This part joins an alternator's frame to a diesel's SAE 1 flywheel housing and lets the cooling air out between them. It carries the full 2100 N·m between the two. We need 60 a year.

With x = 0 at the housing's face, pointing to the alternator:
- Housing: 511.2 mm bore, twelve M10 threads on 530.2 mm, the first 15° above horizontal.
- Frame: face at x = 180, 480 mm bore, eight M10 threads on 500 mm, the first at 22.5°.
- Rotor fan: 468 mm across, from x = 78. Its blades end at x = 134 and need a shroud behind them. It draws air from the rear and throws it outward.
- Stator winding: 440 mm across, from x = 166 rearward.
- Eight M12 coupling bolts on 438 mm at x = -21, fitted from outside after this joint is closed.
- A perforated band, 566 mm inside, wraps round from x = 8 to 174.

The rotor has only 2.5 mm of air gap, so both joints must be concentric.

Air and spanners have to pass through the side while torque passes along it, so the adaptor is two rings joined by six ribs. It is cast in iron round a foam pattern, stress-relieved, and then both spigots, 511.1 and 479.9 mm, are turned in one set-up. That keeps the frame concentric with the engine and protects the air gap.

The ribs are 28 mm wide, 26 mm deep and 138 mm long. Each takes 2100 / (6 × 0.267) = 1.3 kN sideways. Held at both ends, it bends with 1300 × 69 = 90,000 N·mm, or about 29 MPa. They fill only a tenth of the circumference. The coupling bolts go in between them, ahead of the fan, and pass the front ring's 488 mm bore.

A thin wall, 6.5 mm thick, reaches forward and inward from the rear ring as the fan's shroud. It stands 4 mm behind the blades and has a 370 mm eye. Both rings are 566 mm outside, to seat the band.

The part in FreeCAD (millimetres):

```python
"""Adaptor."""

import FreeCAD as App
import Part
from FreeCAD import Vector
from math import cos, radians, sin, sqrt

CAST_FILLET = 2.5
CLEAR = {4: 4.5, 5: 5.5, 6: 6.6, 8: 9, 10: 11, 12: 13.5, 16: 17.5, 24: 26}  # clearance holes
ORIGIN, X = Vector(0, 0, 0), Vector(1, 0, 0)


def polar(radius, angle):
    return radius * cos(radians(angle)), radius * sin(radians(angle))


def circle_of(diameter, count, start=0.0):
    return [polar(diameter / 2, start + k * 360 / count) for k in range(count)]


def outline(points):
    """A closed polygon; a third number rounds that corner, which must be square."""
    corners = [Vector(p[0], p[1], 0) for p in points]
    radii = [p[2] if len(p) > 2 else 0 for p in points]
    ends = []
    for k, corner in enumerate(corners):
        back = (corners[k - 1] - corner).normalize() * radii[k]
        ahead = (corners[(k + 1) % len(corners)] - corner).normalize() * radii[k]
        ends.append((corner + back, corner + ahead))
    edges = []
    for k, (start, end) in enumerate(ends):
        edges.append(Part.LineSegment(ends[k - 1][1], start).toShape())
        if radii[k]:
            middle = corners[k] + (start + end - corners[k] * 2) * (1 - sqrt(0.5))
            edges.append(Part.Arc(start, middle, end).toShape())
    return Part.Face(Part.Wire(edges))


def turned(profile):
    """Revolves a list of (length along the axis, radius) about the x axis."""
    return outline(profile).revolve(ORIGIN, X, 360)


def drilled(shape, *groups):
    """Several groups of holes at once, along x: (places, diameter, depth)."""
    return shape.cut([Part.makeCylinder(diameter / 2, depth, place, X)
                      for places, diameter, depth in groups for place in places])


SAE_BORE = 511.2
SAE_CIRCLE = 530.2
HOUSING_R = 277
SAE_HOLES = circle_of(SAE_CIRCLE, 12, 15)
BARREL_FRONT = 180
SCREEN_R = 283
RING_BORE, RING_HOLES = 480, circle_of(500, 8, 22.5)
THROAT_R, BAFFLE_X, BAFFLE_T, FAN_EYE = 233, 138, 6.5, 185
ADAPTOR_BOLTS = [Vector(0, y, z) for y, z in SAE_HOLES]
BARREL_BOLTS = [Vector(BARREL_FRONT - 20, y, z) for y, z in RING_HOLES]
ADAPTOR_RINGS = (  # SAE adaptor 1, and the spigot for the barrel
    [(-5, 244), (-5, SAE_BORE / 2 - 1.05), (-4, SAE_BORE / 2 - 0.05), (0, SAE_BORE / 2 - 0.05), (0, HOUSING_R), (5, HOUSING_R), (5, SCREEN_R), (22, SCREEN_R), (22, 244)],
    [(BARREL_FRONT + x, r) for x, r in ((-20, THROAT_R), (-20, SCREEN_R), (-3, SCREEN_R), (0, SCREEN_R - 3), (0, RING_BORE / 2 - 0.05), (4, RING_BORE / 2 - 0.05), (4, THROAT_R))])


def adaptor_casting():
    root, wall = ADAPTOR_RINGS[1][0][0], THROAT_R + BAFFLE_T
    rib = Part.makeBox(BARREL_FRONT - 18 - 20, SCREEN_R - 3 - 254, 28, Vector(20, 254, -14))
    rib = rib.makeFillet(5, [e for e in rib.Edges if e.Length > 100])
    ribs = [rib.rotated(ORIGIN, X, k * 60) for k in range(6)]
    rings = [turned(ring) for ring in ADAPTOR_RINGS]
    adaptor = rings[0].multiFuse(rings[1:] + ribs).removeSplitter()

    # the ends of the ribs, where they meet the rings
    rib_ends = [e for e in adaptor.Edges
                if e.Length < SCREEN_R and min(abs(e.CenterOfMass.x - x) for x in (22, root)) < 0.001]
    adaptor = adaptor.makeFillet(CAST_FILLET, rib_ends)

    shroud = turned([(BAFFLE_X, FAN_EYE), (BAFFLE_X, wall, 11), (root, wall, CAST_FILLET), (root, wall + 4), (root + 2, wall + 4), (root + 2, THROAT_R),
                     (BAFFLE_X + BAFFLE_T, THROAT_R, 5), (BAFFLE_X + BAFFLE_T, FAN_EYE, 4)])  # the fan's shroud
    return adaptor.fuse(shroud).removeSplitter()


result = drilled(adaptor_casting(), (ADAPTOR_BOLTS, CLEAR[10], 22), (BARREL_BOLTS, CLEAR[10], 20))
Part.show(result)
```
